This is the moving platform of a small belt-driven axis, used indoors. It rides on four wheels of 23.9 mm diameter beside a rail, which is 20 mm wide and has its top 2.5 mm below the platform. The datum is the platform's centre, with x along the rail.

- Wheel axles are M5 screws at x = -30 and 30, y = -20 and 20. Allow a place at x = 0 too.
- On the -y side each screw passes through a 7.1 mm round collar, 2.5 mm long, that turns in the platform to set the play. The screw's head must clamp the platform, not the collar.
- The same piece must suit wheel tracks of 40, 60, 80 and 100 mm, for rails 20, 40, 60 and 80 mm wide, and cover the wheels.
- A toothed belt, 5 mm wide and 2.4 mm thick, arrives at each end on y = 0 and is anchored there without extra clamps. It pulls up to 135 N.
- Tools weigh up to 5 kg, centred, and fix with M5 screws on a 10 mm grid.
- Length along the rail: 120 mm at most.
- 200 a year.

A flat plate does all of this, so it is laser-cut from 3 mm 6061-T6 and black anodised. The 2.5 mm collars end 0.5 mm short of its far face, so the screw heads clamp the plate.

Size follows from the wheels. At the 100 mm track they reach 62 mm from the centre, and the plate's half width is 63.5 mm. Along the rail they reach 42 mm, and its half length is 44 mm.

The +y wheel holes are 5.3 mm. Those on the -y side are reamed to 7.144 mm, because the collars need a close round fit that a laser edge doesn't give.

Slots 3 mm wide near each end leave a bar 4 mm wide, and the belt loops round it. With 135 N in the middle of a 10 mm span, the bar sees 135 x 10 / 4 / 8 = 42 MPa. At the 100 mm track the payload bends the plate between the wheels by 50 x 100 / 4 = 1250 N mm, about 18.5 MPa across the 45 mm left between the holes on the centreline.

The looped belt takes 2.4 of the 2.5 mm above the rail. A nut doesn't fit there, so at the 40 mm track tools that need nuts use the holes from y = 15 outward on either side, not those at -10, 0 and 10. Wider rails cover more of the holes: at the 60, 80 and 100 mm tracks nuts fit from y = 30, 40 and 50 outward.

The model, in build123d:

```python
"""Carriage plate."""

from build123d import *

SLOT_PITCH = 20
PLATE_T, PLATE_CORNER = 3, 3
M5_CLOSE = 5.3
GRID = 10
CARRIAGE_LENGTH, CARRIAGE_WIDTH = 88, 127
WHEEL_BASE, WHEEL_TRACK = 60, 40
WHEEL_HOLES = 4  # to each side, for rails from 20 to 80 wide
ECCENTRIC_HOLE = 7.144  # 9/32 inch reamer
SQUARE_HOLES = 30
LONG_SLOT = (24.5, M5_CLOSE)
BELT_SLOT, BELT_SLOT_X = (10, 3), 38.5


def carriage_holes():
    """The M5 holes, and the reamed ones that take an eccentric."""
    columns = (-WHEEL_BASE / 2, 0, WHEEL_BASE / 2)
    rows = [WHEEL_TRACK / 2 + k * GRID for k in range(WHEEL_HOLES)]
    plain = [(x, y) for x in columns for y in rows]
    plain += [(s * 2 * GRID, k * GRID) for s in (-1, 1) for k in range(-5, 6)]
    plain += [(s * GRID, k * GRID) for s in (-1, 1) for k in (-3, -2, 0, 2, 3)]
    plain += [(0, k * GRID) for k in (-1, 0, 1)]
    plain += [(s * SQUARE_HOLES / 2, t * SQUARE_HOLES / 2) for s in (-1, 1) for t in (-1, 1)]
    return plain, [(x, -y) for x in columns for y in rows]


plain, reamed = carriage_holes()
with BuildPart() as plate:
    with BuildSketch():
        RectangleRounded(CARRIAGE_LENGTH, CARRIAGE_WIDTH, PLATE_CORNER)
        with Locations(*plain):
            Circle(M5_CLOSE / 2, mode=Mode.SUBTRACT)
        with Locations(*reamed):
            Circle(ECCENTRIC_HOLE / 2, mode=Mode.SUBTRACT)
        with GridLocations(WHEEL_BASE, 0, 2, 1):
            SlotOverall(*LONG_SLOT, rotation=90, mode=Mode.SUBTRACT)
        with GridLocations(2 * BELT_SLOT_X, SLOT_PITCH, 2, 3):
            SlotOverall(*BELT_SLOT, rotation=90, mode=Mode.SUBTRACT)
    extrude(amount=PLATE_T)

result = plate.part
```
